- The round blue light on a toy robot's chest. A lamp on a circuit board about 18 mm behind it shines through.
- Datum: a flat ring-shaped seat on the inside of the ABS chest shell; distances forward of it are positive.
- The shell's opening is round, 17.3 mm across at the seat and 17.1 mm at 5.3 mm forward.
- The seat is 20.6 mm across outside, and faces the robot's inside.
- The bezel round the opening ends 5.8 mm forward. The light should stand slightly proud of it.
- Children press on it; allow 50 N from a thumb. It must not come out when pulled.
- Indoor use, one per robot, 100,000 a year.

A lens that went in from outside could be picked out by a child. This one enters from inside, and its flange, 20.2 mm across, can't pass the 17.3 mm opening.

It is clear ABS, tinted blue, moulded in a polished cavity. The same resin as the shell lets one cement bond both. The gate sits on the edge of the flange, where it is hidden.

A thumb pushes against the cement alone. The bond is a ring from 17.3 to 20.2 mm, or 85 mm², so 50 N puts about 0.6 MPa on it.

The body is 17 mm across at the seat, which leaves 0.15 mm all round, and leans by 1 degree like the opening. The side is 5.3 mm high and the dome rises 2 mm more, so the crown stands 1.5 mm proud of the bezel. The side and flange are about 1.3 mm thick, and the dome thins from 1.3 mm at its crown to 1.1 mm at its edge. The hollow back lets the lamp's light reach the whole dome, but clear ABS doesn't scatter it, so the lamp shows through as a bright spot.

The model, in CadQuery:

```python
"""Chest lens."""

import math
import cadquery as cq

CHEST_LENS_D = 17
LENS_FLANGE = 1.8


def dome_midpoint(x, z, top):
    """The middle of an arc that leaves (0, top) level and ends at (x, z)."""
    half = math.atan2(top - z, x)
    mid_x = x / (2 * math.cos(half))
    return mid_x, top - mid_x * math.tan(half / 2)


def domed_cap(r, height, rise, flange, wall=1.3):
    """A hollow button that stands on z = 0 with its flange below."""
    lean = height * math.tan(math.radians(1))
    top = height + rise
    outer = (r - lean, height)
    inner = (r - wall - lean - 0.05, height - 0.6)
    return (
        cq.Workplane("XZ")
        .moveTo(0, top)
        .threePointArc(dome_midpoint(*outer, top), outer)
        .lineTo(r, 0)
        .lineTo(r + flange, 0)
        .lineTo(r + flange, -wall)
        .lineTo(r - wall, -wall)
        .lineTo(*inner)
        .threePointArc(dome_midpoint(*inner, top - wall), (0, top - wall))
        .close()
        .revolve(360, (0, 0), (0, 1))
    )


def make_chest_lens():
    return domed_cap(CHEST_LENS_D / 2, 5.3, 2, LENS_FLANGE - 0.2)


result = make_chest_lens()
```
